This part holds the air in a soft finger for children's indoor use and drives its curl: at 55 kPa it must give at least 57 N mm at the first bend, and 60 are needed a year. Heights count from the finger's underside and lengths from its root face, along a layer at height 1.75 mm that can't stretch; a strip 21 mm wide and 102.2 mm long closes the part from below at height 3 mm, and rests bent by -9, -6, -2, 5, 9, 11, 14, 15, 15, 13 and 10° (plus is toward the underside), each over 7 mm, centred at 13.5 mm and every 8 mm after. Under each bend, both edges of the strip carry three ribs at 1.8 mm pitch, 0.9 mm long, 2.6 high and 1.2 deep; a 12 mm tube enters the root by 4 mm at height 8 mm, where the strip has a bed 1.05 mm deep for its underside, and the finger must pass a 25 mm square opening.

The strip bends at eleven places, so I put a slot over each and a hollow chamber on either side: twelve chambers. Cavities 17 mm wide and 14 high have their middle 8.25 mm above the layer that can't stretch. If 70% of the thrust reaches the next chamber, 55 kPa gives 0.7 x 0.055 x 238 x 8.25 = 76 N mm, against 57.

Soft silicone is moulded in the strip's own arch, so the joint starts without strain. The arch spreads most slots, so hollow pads on their walls reach to within 0.2 mm of each other and push early. Pad faces are 1.1 mm thick; flanks and roof are 2 mm, so that the air works mainly on the pads.

A 3 x 2 mm channel links the cavities below the slots. All of them open downward, so one comb forms them and the rubber peels off it. A 4 x 1.2 mm spine joins the roofs and helps the finger return. Pockets take the ribs, and a 12.1 mm socket leaves room for glue round the tube.

The model, in CadQuery:

```python
"""Chamber body. One casting from root block to tip, with the spine; it is open toward the base."""

import math
import cadquery as cq

WIDTH = 21
HEIGHT = 19
PITCH = 8
ROOT_L, TIP_L = 9.5, 4.7  # from the end faces to the middles of the first and the last chamber
SLOT_FLOOR = 7.5
SLOT_W = (1, 2)  # with the finger straight, at the floor and between the roofs
FLOOR_ROUND = 0.4  # height of a slot's round floor, as a share of its width
SPINE_W, SPINE_T = 4, 1.2
SPINE_BLEND = 0.25  # radius with which it flows into the roofs, as a share of the gap between them
ARCHED = (-9, -6, -2, 5, 9, 11, 14, 15, 15, 13, 10)
STIFF_L = 1  # the base stays straight under the middle of a chamber
SWELL_W, SWELL_H = 20.4, 10.8
SWELL_SHAPE = ((0, 1, 1, 4), (0.6, 0.9, 0.82, 3.2), (1, 0.68, 0.54, 2.6))  # shares of the rise, width and height, and fullness (2 is an ellipse)
SWOLLEN_T = 1.1
MEET_GAP = 0.2  # walls that touch are left this far apart, or they would fuse
FLANK, ROOF = 2, 2
CAVITY = (3.8, 3)  # length at the seam and under the roof
CAVITY_R = 1.2
HOLLOW_W, HOLLOW_H, HOLLOW_START = 16.4, 7.4, 0.8  # the air behind a swollen wall, and its start from the chamber's middle
CHANNEL_W, CHANNEL_H = 3, 2
BASE_T = 3
MESH_N = 1.75
RIBS, RIB_PITCH = 3, 1.8  # under each slot they key the base into the body, flush with both flanks
RIB_W, RIB_H = 0.9, 2.6
RIB_DEPTH = 1.2  # leaves an unbroken land round the air
OVERLAP = 0.5  # how far ribs, slots and cores reach past a face
INLET_N = 8
INLET_BORE, SOCKET_L = 6, 4
GLUE_PLAY = 0.1
SLEEVE_D = 12
CHAMBERS = [ROOT_L + k * PITCH for k in range(len(ARCHED) + 1)]
SLOTS = [s + PITCH / 2 for s in CHAMBERS[:-1]]
FLEX_L = PITCH - STIFF_L
END_S = CHAMBERS[-1] + TIP_L
CAVITY_W, CAVITY_H = WIDTH - 2 * FLANK, HEIGHT - ROOF - BASE_T


def flex(bend, run):
    """The way along the layer that can't stretch, over a run of one slot's flexing length."""
    radius = FLEX_L / math.radians(bend)
    turn = cq.Location((0, 0, 0), (0, -1, 0), bend * run / FLEX_L)
    return cq.Location((0, 0, -radius)) * turn * cq.Location((0, 0, radius))


def station(s):
    """The finger's section at s: origin on the underside, x toward the root, y across, z up through the roof."""
    place, done = cq.Location((0, 0, MESH_N)), 0
    for slot, bend in zip(SLOTS, ARCHED):
        start = slot - FLEX_L / 2
        if s <= start:
            break
        run = min(s - start, FLEX_L)
        place = place * cq.Location((done - start, 0, 0)) * flex(bend, run)
        done = start + run
    return place * cq.Location((done - s, 0, -MESH_N))


def spot(s, n, ahead=0):
    """A point of the side view, n above the underside at s and ahead of that section toward the tip."""
    x, _, z = (station(s) * cq.Location((-ahead, 0, n))).toTuple()[0]
    return x, z


def contour(profile, n, start, end):
    """Draws the profile on along the line at height n: straight under each chamber, an arc under each slot."""
    way = 1 if end > start else -1
    for slot in SLOTS[::way]:
        if min(start, end) < slot < max(start, end):
            profile = profile.lineTo(*spot(slot - way * FLEX_L / 2, n))
            profile = profile.threePointArc(spot(slot, n), spot(slot + way * FLEX_L / 2, n))
    return profile.lineTo(*spot(end, n))


def layer(low, high, width, start, end):
    """What lies between two heights along the finger."""
    profile = cq.Workplane("XZ").moveTo(*spot(start, low))
    profile = contour(profile, low, start, end).lineTo(*spot(end, high))
    return contour(profile, high, end, start).close().extrude(width / 2, both=True)


def slot_wall(bend):
    """Foot and top of a slot's wall, as (x, n) from the slot's middle. A slot that is bent far enough backward shuts to MEET_GAP."""
    chamber = cq.Location((0, 0, MESH_N)) * flex(bend, FLEX_L / 2).inverse * cq.Location((STIFF_L / 2, 0, -MESH_N))
    ends = [(chamber * cq.Location(((w - PITCH) / 2, 0, n))).toTuple()[0] for w, n in zip(SLOT_W, (SLOT_FLOOR, HEIGHT))]
    return [cq.Vector(max(x, MEET_GAP / 2), z) for x, _, z in ends]


def swells(bend):
    """Whether the air has room to swell the walls of this slot."""
    return slot_wall(bend)[1].x > MEET_GAP


def oval(width, height, fullness):
    """Points round a full oval."""
    turns = [math.radians(a) for a in range(0, 360, 15)]
    reach = [(abs(math.cos(t)) ** fullness + abs(math.sin(t)) ** fullness) ** (-1 / fullness) for t in turns]
    return [(r * math.cos(t) * width / 2, r * math.sin(t) * height / 2) for t, r in zip(turns, reach)]


def swelling(bend, width, height, sunk=MEET_GAP / 2, wall=0):
    """A cushion on both walls of a slot. It starts sunk into the chamber, and is flat where it meets its neighbour."""
    foot, top = slot_wall(bend)
    lean = math.atan2(top.x - foot.x, top.y - foot.y)
    start_x = (foot.x + top.x) / 2 + sunk * math.cos(lean)
    start_n = (foot.y + top.y) / 2 - sunk * math.sin(lean)
    ovals = []
    for rise, across, high, fullness in SWELL_SHAPE:
        x = start_x + rise * (MEET_GAP / 2 + wall - start_x)
        tilt = lean * (1 - rise)
        plane = cq.Plane(origin=(x, 0, start_n), xDir=(0, 1, 0), normal=(math.cos(tilt), 0, -math.sin(tilt)))
        points = oval(width * across, height * high, fullness)
        ovals.append(cq.Workplane(plane).spline(points, periodic=True, makeWire=True).val())
    return cq.Workplane(obj=cq.Solid.makeLoft(ovals)).mirror("YZ", union=True)


def slot_room(bend):
    """The open room of one slot: a wedge with a round floor, less the spine's link and the swollen walls."""
    foot, top = slot_wall(bend)
    up = (top - foot).normalized()
    floor, mouth = foot + up * (FLOOR_ROUND * 2 * foot.x), top + up * OVERLAP
    blend = SPINE_BLEND * 2 * top.x
    room = (
        cq.Workplane("XZ")
        .polyline([(floor.x, floor.y), (mouth.x, mouth.y), (-mouth.x, mouth.y), (-floor.x, floor.y)])
        .threePointArc((0, foot.y), (floor.x, floor.y))
        .close()
        .extrude(WIDTH / 2 + OVERLAP, both=True)
    )
    link_base = (0, 0, top.y - SPINE_T)
    gaps = (
        cq.Workplane("XY", origin=link_base)
        .rarray(1, SPINE_W + WIDTH, 1, 2)
        .rect(2 * top.x + MEET_GAP, WIDTH)
        .extrude(2 * SPINE_T)
        .edges("|Z")
        .fillet(blend)
    )
    link = cq.Workplane("XY", origin=link_base).rect(PITCH, SPINE_W + 2 * blend).extrude(2 * SPINE_T).cut(gaps)
    room = room.cut(link)
    if swells(bend):
        room = room.cut(swelling(bend, SWELL_W, SWELL_H))
    return room


def ribs():
    """Three under each slot, along both edges of the base."""
    pair = (
        cq.Workplane("XY", origin=(0, 0, BASE_T - OVERLAP))
        .rarray(1, WIDTH - RIB_DEPTH, 1, 2)
        .box(RIB_W, RIB_DEPTH, RIB_H + OVERLAP, centered=(True, True, False))
        .val()
    )
    return [pair.moved(station(slot + (k - (RIBS - 1) / 2) * RIB_PITCH)) for slot in SLOTS for k in range(RIBS)]


def cavity():
    """The tapered air space of one chamber; it stands on the seam and runs on straight below it."""
    foot_l, top_l = CAVITY
    taper = (
        cq.Workplane("XZ")
        .polyline([(foot_l / 2, 0), (foot_l / 2, CAVITY_H), (top_l / 2, CAVITY_H)])
        .close()
        .extrude(CAVITY_W / 2, both=True)
        .mirror("YZ", union=True)
    )
    return (
        cq.Workplane("XY", origin=(0, 0, -OVERLAP))
        .rect(foot_l, CAVITY_W)
        .extrude(OVERLAP + CAVITY_H)
        .edges("|Z")
        .fillet(CAVITY_R)
        .cut(taper)
    )


def air_space():
    """Twelve cavities, the hollows of their swollen walls, and the channel that joins them under the slots."""
    air = layer(BASE_T - OVERLAP / 2, BASE_T + CHANNEL_H, CHANNEL_W, CHAMBERS[0], CHAMBERS[-1])
    chamber = cavity().translate((0, 0, BASE_T)).val()
    for s in CHAMBERS:
        air = air.union(cq.Workplane(obj=chamber.moved(station(s))))
    sunk = (PITCH - sum(SLOT_W) / 2) / 2 - HOLLOW_START
    for slot, bend in zip(SLOTS, ARCHED):
        if swells(bend):
            hollow = swelling(bend, HOLLOW_W, HOLLOW_H, sunk, SWOLLEN_T).val()
            air = air.union(cq.Workplane(obj=hollow.moved(station(slot))))
    return air


def inlet():
    """The tube's socket in the root block, and the bore from it to the first cavity."""
    socket = cq.Workplane("YZ", origin=(0, 0, INLET_N)).circle((SLEEVE_D + GLUE_PLAY) / 2).extrude(-SOCKET_L)
    bore = cq.Workplane("YZ", origin=(0, 0, INLET_N)).circle(INLET_BORE / 2).extrude(-ROOT_L)
    return socket.union(bore)


def body_outside():
    """Root block, chambers, spine and tip wall, with the slots between them and the pockets for the base's ribs."""
    roofs = []
    for slot, bend in zip(SLOTS, ARCHED):
        top = slot_wall(bend)[1]
        roofs += [spot(slot, top.y, way * top.x) for way in (-1, 1)]
    rooms = [slot_room(bend).val().moved(station(slot)) for slot, bend in zip(SLOTS, ARCHED)]
    seam = contour(cq.Workplane("XZ").moveTo(*spot(END_S, BASE_T)), BASE_T, END_S, 0)
    return (
        seam.polyline([spot(0, HEIGHT), *roofs, spot(END_S, HEIGHT)], includeCurrent=True)
        .close()
        .extrude(WIDTH / 2, both=True)
        .cut(cq.Workplane(obj=cq.Compound.makeCompound([*rooms, *ribs()])))
    )


result = body_outside().cut(air_space()).cut(inlet())
```
